Each of three landing legs on a 510 kg aircraft plugs into a socket on an upright frame post, and must come off for shipping.

- The leg is a 63.5 mm tube, leaning 38° from vertical. Its axis meets the post's outer face at the datum point.
- The post face is flat and vertical, 101.6 mm wide with 4 mm corners.
- An M10 cross bolt holds the leg, horizontal and 130 mm down the leg's axis from the datum.
- A 3 mm gusset plate on each side will tie the socket to the post, and the bolt passes through both. The socket is TIG-welded to the post, and the gussets to both.
- The foot stands 550 mm out from the post face. It carries 1,670 N at rest and about 6,600 N for an instant on landing.
- The leg goes in by hand.
- Outdoor use; 60 pieces a year.

A length of 69.85 × 2.8 mm tube in 6061-T6 does the job with a mitre cut and one drilling. Its 64.25 mm bore leaves the leg 0.75 mm of play, enough to slide in by hand.

The end is mitred so that it lies flat on the post with the axis 38° from vertical. The socket reaches 180 mm along the axis, 50 mm past the bolt, which gives the leg a long grip. The 11 mm hole runs horizontally, through the sides that bend least under the foot's load.

At rest the moment at the post is 1,670 N × 0.55 m = 918 N m. Over 9,500 mm³ that is 97 MPa. Beside the welds 6061-T6 softens to a yield of about 110 MPa, so even that is close. A hard landing would bring the bare tube to about 380 MPa, far beyond yield, so the gussets must take over 70% of it. A drop test has to confirm it.

CAD program (CadQuery, mm):

```python
"""Leg socket. The origin is the datum point; x runs down the leg's axis and y is horizontal."""

import cadquery as cq

CLEAR = {3: 3.4, 4: 4.5, 5: 5.5, 6: 6.6, 8: 9, 10: 11}  # holes for screws
LEG_LEAN = 38
LEG_BOLT = 130
LEG_SOCKET_L, LEG_SOCKET_D, LEG_SOCKET_WALL = 180, 69.85, 2.8

above_lean = (
    cq.Workplane("XY")
    .transformed(rotate=(0, LEG_LEAN, 0))
    .rect(4 * LEG_SOCKET_L, 2 * LEG_SOCKET_D)
    .extrude(2 * LEG_SOCKET_L)
)
bolt = (
    cq.Workplane("XZ")
    .center(LEG_BOLT, 0)
    .circle(CLEAR[10] / 2)
    .extrude(LEG_SOCKET_D, both=True)
)

socket = (
    cq.Workplane("YZ")
    .circle(LEG_SOCKET_D / 2)
    .circle(LEG_SOCKET_D / 2 - LEG_SOCKET_WALL)
    .extrude(LEG_SOCKET_L, both=True)
    .intersect(above_lean)
    .cut(bolt)
)

result = socket
```
